- Seals a steel connector plate against the rear of a robot's cast base, to IP54.
- Plate: 4 mm thick, 170 mm wide, 156 high, 14 mm corner radii. Datum: its centre.
- Six M5 screws, three along the top and three along the bottom, at x = −68, 0 and 68 and y = ±72.25.
- The casting's milled seat is about 12 mm wide inside the plate's outline. The opening within must stay free for wiring.
- The plate is designed to stand 0.8 mm off the casting.
- Oil mist, dust and splashes; opened a few times in its life.
- 1,000 a year.

Two stiff, flat metal faces can press a solid rubber sheet, which lasts better than foam when the plate is opened again. Nitrile stands the oil mist. A 1 mm sheet squeezed to 0.8 fills the marks of milling and the small bow of the plate.

The outline is the plate's own, so nothing sticks out and the gasket is easy to line up. The ring is 11.5 mm wide, just inside the 12 mm seat, and leaves the opening free.

The screws pass through 5.5 mm holes in the middle of that width. This leaves 3 mm of rubber on each side of every hole, so water that creeps in past a screw's head can't spread between plate and casting. The three lower tapped holes open into the base, as the casting is 11.8 mm thick there and the drill goes 12.4 mm deep. No gasket can stop water in those threads: the thread lock on the screws must seal them, and is renewed each time the plate is opened. The holes also hold the gasket in place while the plate is fitted.

A steel-rule die cuts outline, window and holes in one stroke.

The part in CadQuery (millimetres):

```python
"""Plate gasket."""

import cadquery as cq

GASKET = 1
RIM = 11.5  # width of a cover's seat
CLEAR = {3: 3.4, 4: 4.5, 5: 5.5, 6: 6.6, 8: 9, 10: 11, 14: 15, 16: 18}
PLATE_SIZE = (170, 156)


def oblong(w, h, r):
    return cq.Workplane("XY").rect(w, h).extrude(GASKET).edges("|Z").fillet(r)


def oblongs(w, h, r):
    """An oblong outline that can be set in."""
    return lambda inset: oblong(w - 2 * inset, h - 2 * inset, r - inset)


PLATE_OUTLINE = oblongs(*PLATE_SIZE, 14)
PLATE_SCREWS = tuple((x, side * (PLATE_SIZE[1] - RIM) / 2) for x in (-68, 0, 68) for side in (1, -1))
outline = PLATE_OUTLINE
holes = PLATE_SCREWS
screw = 5

sheet = (
    outline(0)
    .cut(outline(RIM))
    .faces(">Z")
    .workplane(origin=(0, 0, 0))
    .pushPoints(holes)
    .hole(CLEAR[screw])
)

result = sheet
```
